The pedestal of a bench robot arm needs its upright body, 50 a year. It stands on a 6 mm steel base plate and carries a steel ring, 130 mm outside, 104 mm bore and 5 mm thick, whose top must lie 231 mm above the bench. A drive of up to 86 mm diameter hangs inside. At the back, two upright steel cheeks of a connector box, 80 mm apart over their outer faces, join it. The drive's leads come in from that box through a rubber grommet with a 20 mm seat, centred between the cheeks and 104 mm above the base plate's top. The arm tilts the pedestal with 24 N m and twists it with up to 20 N m. It is used indoors.

The body has to fill the height between base plate and ring, 231 − 6 − 5 = 220 mm, and leave room for the drive. A round tube of 130 mm outside diameter ends flush with the ring and leaves 127 mm inside.

The loads are small for such a wide tube. With a 1.5 mm wall its section modulus is π × 64.25² × 1.5 = 19,450 mm³, so 24 N m gives 1.2 MPa, and about three times that beside the grommet's hole. Over its length it tilts by about 0.00002 rad, which nobody will see at the gripper. A thicker wall would only add mass.

S235 welds readily to the plate, the ring and the cheeks. Tube of 130 mm is no common stock size, as 127 and 133 mm are, so the piece is rolled from 1.5 mm sheet, 220 mm wide and π × 128.5 = 404 mm long, and welded along one seam at the front. Its one feature is a 20 mm hole through the rear wall for the grommet, drilled 104 mm above the lower end.

CAD program (CadQuery, mm):

```python
"""Pedestal tube. It stands on z = 0, the base plate's top, and the pedestal's rear is on +x (AHEAD).

PEDESTAL_TOP and LEAD_HOLE_Z count from the bench, BASE_T lower.
"""

import cadquery as cq

AHEAD = (1, 0, 0)
LEFT = (0, 1, 0)
BASE_T = 6
PEDESTAL_D, PEDESTAL_TOP = 130, 231
TUBE_WALL = 1.5
TOP_RING_T = 5
TUBE_LENGTH = PEDESTAL_TOP - TOP_RING_T - BASE_T
LEAD_HOLE_D, LEAD_HOLE_Z = 20, 110

tube = (
    cq.Workplane("XY")
    .circle(PEDESTAL_D / 2)
    .circle(PEDESTAL_D / 2 - TUBE_WALL)
    .extrude(TUBE_LENGTH)
)

lead_hole = (
    cq.Workplane(cq.Plane((0, 0, LEAD_HOLE_Z - BASE_T), LEFT, AHEAD))
    .circle(LEAD_HOLE_D / 2)
    .extrude(PEDESTAL_D)
)

result = tube.cut(lead_hole)
```
